Each wheel of a 50 kg rover runs in a fork. This leg carries one end of the axle and the wheel's gearmotor.

Datum: the axle's axis, and the plane of the hub's end. "Out" is away from the wheel.

- Bearing 6002 (32 mm outside, 9 wide) lies from 0 to 9 mm out; the 15 mm axle runs on through the leg, and its 12 mm end into the motor.
- The motor sits on the outside, on three M6 threads on a 50.8 mm circle, at 30°, 150° and 270° from horizontal. Its screws must go in from the wheel's side, so that it can be changed with the wheel in place.
- The fork's crown lies 184 mm above the axle. Two M5 screws come down through it, 7.5 mm out and 16 mm apart fore and aft.
- The tyre's side is 10 mm inside the datum plane.
- Loads: a 900 N sideways knock at the axle, shared with the fork's other leg; 25 N m from the motor.
- Grit and rain. Eight a year.

Sideways knocks bend the leg, so it is 15 mm thick plate, 30 mm wide. 6061 is light and takes threads; the outline is laser-cut, then the seat, pocket and top are milled.

A pocket 20 mm wide and 11 mm deep saves weight and leaves a 4 mm web between 5 mm ribs. At its upper end half the knock gives 450 N x 150 mm / 478 mm³ = 141 MPa, about half the yield. If this leg took all 900 N it would reach the yield, so the sharing needs a test. The pocket ends 24 mm below the top, which leaves solid metal for two M5 threads 14 mm deep.

The bearing seat is sunk 9 mm from the wheel's side, against a 6 mm shoulder with a 26 mm bore. The foot grows to a 35 mm radius, because the M6 countersinks reach 32 mm from the axle. They lie on the wheel's side too, with flush heads. The pocket is on that side as well, so the outer face stays flat for the motor.

CAD program (FreeCAD, mm):

```python
"""Drive leg. The axle's axis is z, and y is up. The outer face is z = 0; the brief's datum plane, on the wheel's side, is z = 15, so "out" is -z."""

import FreeCAD as App
import Part
from FreeCAD import Vector
from math import acos, atan2, cos, hypot, radians, sin, sqrt

Y, Z = Vector(0, 1, 0), Vector(0, 0, 1)
SIDES = (1, -1)  # fore, aft
PITCH = {3: 0.5, 4: 0.7, 5: 0.8, 6: 1, 8: 1.25, 10: 1.5, 12: 1.75}
CLEAR = {3: 3.4, 4: 4.5, 5: 5.5, 6: 6.6, 8: 9, 10: 11}
LEAD_IN = 0.5
SEAT_GRIP = 0.02
LEG_T = 15
LEG_W = 30
LEG_L = 184
DRIVE_FOOT_R = 35
LEG_BORE = 26
LEG_POCKET_W, LEG_POCKET_FROM, LEG_POCKET_TO, LEG_POCKET_DEPTH = 20, 52, 150, 11
LEG_SCREW_PITCH = 16
WIPER_BOLTS = [(25.4 * cos(radians(a)), 25.4 * sin(radians(a))) for a in (30, 150, 270)]  # wiper motor, 3 x M6 on 50.8
BEARINGS = {6002: (15, 32, 9, 20.4), 6004: (20, 42, 12, 27), 6005: (25, 47, 12, 32), 6804: (20, 32, 7, 23.8)}
SEATS = {number: (d - (SEAT_GRIP if d > 30 else 0.012), w) for number, (_, d, w, _) in BEARINGS.items()}


def belt(circles):
    """A face whose edge runs anticlockwise round circles (x, y, radius); a negative radius is a hollow, 0 a corner."""
    normals, ends = [], []
    for (x0, y0, r0), (x1, y1, r1) in zip(circles, circles[1:] + circles[:1]):
        normals.append(atan2(y1 - y0, x1 - x0) - acos((r0 - r1) / hypot(x1 - x0, y1 - y0)))
    for k, (x, y, r) in enumerate(circles):
        turn = (normals[k] - normals[k - 1]) % radians(360) - (radians(360) if r < 0 else 0)
        ends.append([Vector(x + r * cos(normals[k - 1] + f * turn), y + r * sin(normals[k - 1] + f * turn), 0) for f in ((0, 0.5, 1) if r else (0,))])
    return traced(ends)


def traced(ends):
    edges = []
    for here, after in zip(ends, ends[1:] + ends[:1]):
        if len(here) == 3:
            edges.append(Part.Arc(*here).toShape())
        if (here[-1] - after[0]).Length > 1e-6:
            edges.append(Part.LineSegment(here[-1], after[0]).toShape())
    return Part.Face(Part.Wire(edges))


def sunk(at, along, size, depth):
    """A clearance hole for an ISO 10642 screw."""
    r, head_r = CLEAR[size] / 2, round(2.24 * size, 1) / 2
    return [Part.makeCylinder(r, depth, at, along), Part.makeCone(head_r, r, head_r - r, at, along)]


def tapped(at, along, size, depth):
    """A blind thread. Under it the drill goes three pitches on."""
    core, under = (size - PITCH[size]) / 2, depth + 3 * PITCH[size]
    return [
        Part.makeCylinder(size / 2, depth, at, along),
        Part.makeCylinder(core, under, at, along),
        Part.makeCone(core, 0, 0.6 * core, at + along * under, along),
    ]


LEG_TOP_HOLES = [tapped(Vector(s * LEG_SCREW_PITCH / 2, LEG_L, LEG_T / 2), -Y, 5, 14) for s in SIDES]
WIPER_HOLES = [sunk(Vector(x, y, LEG_T), -Z, 6, LEG_T) for x, y in WIPER_BOLTS]


def leg_outline(foot_r):
    waist = sqrt((foot_r + 15) ** 2 - (LEG_W / 2 + 15) ** 2) + 1
    return belt([(0, 0, foot_r), (LEG_W / 2 + 15, waist, -15), (LEG_W / 2, LEG_L, 0), (-LEG_W / 2, LEG_L, 0), (-LEG_W / 2 - 15, waist, -15)])


seat_d, seat_w = SEATS[6002]
piece = leg_outline(DRIVE_FOOT_R).extrude(Z * LEG_T)

# Bore, bearing seat and its lead-in
piece = piece.cut(Part.makeCylinder(LEG_BORE / 2, LEG_T))
piece = piece.cut(Part.makeCylinder(seat_d / 2, seat_w, Z * (LEG_T - seat_w)))
piece = piece.cut(Part.makeCone(seat_d / 2, seat_d / 2 + LEAD_IN, LEAD_IN, Z * (LEG_T - LEAD_IN)))

# Pocket
pocket = belt([(0, LEG_POCKET_FROM, LEG_POCKET_W / 2), (0, LEG_POCKET_TO, LEG_POCKET_W / 2)]).extrude(Z * LEG_POCKET_DEPTH)
piece = piece.cut(pocket.translated(Z * (LEG_T - LEG_POCKET_DEPTH)))

for hole in LEG_TOP_HOLES + WIPER_HOLES:
    for tool in hole:
        piece = piece.cut(tool)

result = piece.removeSplitter()
Part.show(result)
```
